- The fixed magnetic core of a two-phase stepper motor with 200 steps a turn. Origin on the axis at the front end.
- Rotor inside: 49.8 mm across, 50 teeth 1.3 wide. The radial air gap is to be 0.1.
- End housings: 29.5 apart, centred in the bore by 50 mm spigots, outline 85 square.
- Four M4 screws pass through at (38, -24.5) and its quarter turns.
- M5 mounting bolts stand at ±34.8, ±34.8 just ahead of the stack. Their heads and tools need the corners free, 5 mm round each centre.
- Windings: four coils a phase, each of 76 wires of 0.61 over enamel, laid by a 1.8 mm needle from the bore. Insulation takes up to 1.35 on every slot wall.
- Flux changes with every step, up to 5,000 a second; holding torque is 2.2 N m.
- 50,000 needed yearly.

Reversing flux asks for thin sheets, and the volume pays for a progressive die. I use 59 interlocked sheets of 0.5 mm M400-50A, painted outside, with the bore honed to 50 after winding.

- Eight poles stand 45 degrees apart. That is 6.25 rotor pitches, so changing phase moves the rotor a quarter tooth.
- Each pole has six teeth 1.3 wide, 0.41 of the 3.14 pitch, to match the rotor.
- Slot mouths are 2.6, which clears the needle by 0.4 a side.
- Poles are 8 wide. The slots run from 28 to 37.5 from the axis, so 6.8 remains along the pole inside the insulation: ten wires side by side.
- The yoke is about 5 thick at the flat sides.
- Corners are notched to 29 from the axis for the bolt heads. The lobes beside them take the 4.5 mm screw holes, clear of the slots.
- Every fourth sheet stands back 0.12 outside.

The model, in CadQuery:

```python
"""Stator."""

import math
import cadquery as cq

SIDE = 85
NOTCH = 29  # from the axis to the flanks of the corner notches
LOBE_R, NOTCH_R = 4.5, 6
STACK_L = 29.5
SCREW_HOLE = 4.5
TIE_X, TIE_Y = SIDE / 2 - LOBE_R, LOBE_R - NOTCH
TIES = [(TIE_X, TIE_Y), (-TIE_Y, TIE_X), (-TIE_X, -TIE_Y), (TIE_Y, -TIE_X)]
SHEET, RIB_PITCH, RIB_DEPTH = 0.5, 2, 0.12  # every fourth sheet stands back
POLES, POLE_TEETH, ROTOR_TEETH = 8, 6, 50
BORE_D = 50
TOOTH_W = 1.3
TOOTH_H = 1.3
POLE_W, SHOE, YOKE, MOUTH = 8, 28, 37.5, 2.6  # shoe and yoke from the axis
TOOTH_PITCH = 360 / ROTOR_TEETH


def outline(height, inset=0):
    """The body's square, notched behind the mounting holes."""
    long, short = SIDE - 2 * inset, 2 * (NOTCH - inset)
    return (
        cq.Workplane("XY")
        .rect(long, short)
        .extrude(height)
        .union(cq.Workplane("XY").rect(short, long).extrude(height))
        .edges("|Z")
        .edges(cq.selectors.BoxSelector((-NOTCH - 1, -NOTCH - 1, -1), (NOTCH + 1, NOTCH + 1, height + 1)))
        .fillet(NOTCH_R + inset)
        .edges("|Z and (>X or <X or >Y or <Y)")
        .fillet(LOBE_R - inset)
    )


def slots(corner=SHEET):
    """The eight winding slots between poles, shoes and yoke."""
    poles = (
        cq.Workplane("XY")
        .polarArray((SHOE + YOKE) / 2, 0, 360, POLES)
        .rect(2 * (YOKE - SHOE), POLE_W)
        .extrude(STACK_L)
    )
    return (
        cq.Workplane("XY")
        .transformed(rotate=(0, 0, 180 / POLES))
        .polygon(POLES, 2 * YOKE / math.cos(math.pi / POLES))
        .polygon(POLES, 2 * SHOE / math.cos(math.pi / POLES))
        .extrude(STACK_L)
        .cut(poles)
        .edges("|Z")
        .fillet(corner)
    )


def mouths():
    """The gaps between the shoes, which pass the winding needle."""
    return (
        cq.Workplane("XY")
        .polarArray(SHOE, 180 / POLES, 360, POLES)
        .rect(YOKE - SHOE, MOUTH)
        .extrude(STACK_L)
    )


gullet = math.pi * BORE_D / ROTOR_TEETH - TOOTH_W

stator = outline(STACK_L, RIB_DEPTH)
rib = outline(RIB_PITCH - SHEET)
for z in range(0, int(STACK_L), RIB_PITCH):
    stator = stator.union(rib.translate((0, 0, z)))

bore = cq.Workplane("XY").circle(BORE_D / 2).extrude(STACK_L).union(mouths()).union(slots())
span = TOOTH_PITCH * (POLE_TEETH - 2)
for pole in range(POLES):
    bore = bore.union(
        cq.Workplane("XY")
        .polarArray(BORE_D / 2, pole * 360 / POLES - span / 2, span, POLE_TEETH - 1)
        .slot2D(2 * TOOTH_H, gullet)
        .extrude(STACK_L)
    )

screws = cq.Workplane("XY").pushPoints(TIES).circle(SCREW_HOLE / 2).extrude(STACK_L)

result = stator.cut(bore).cut(screws)
```
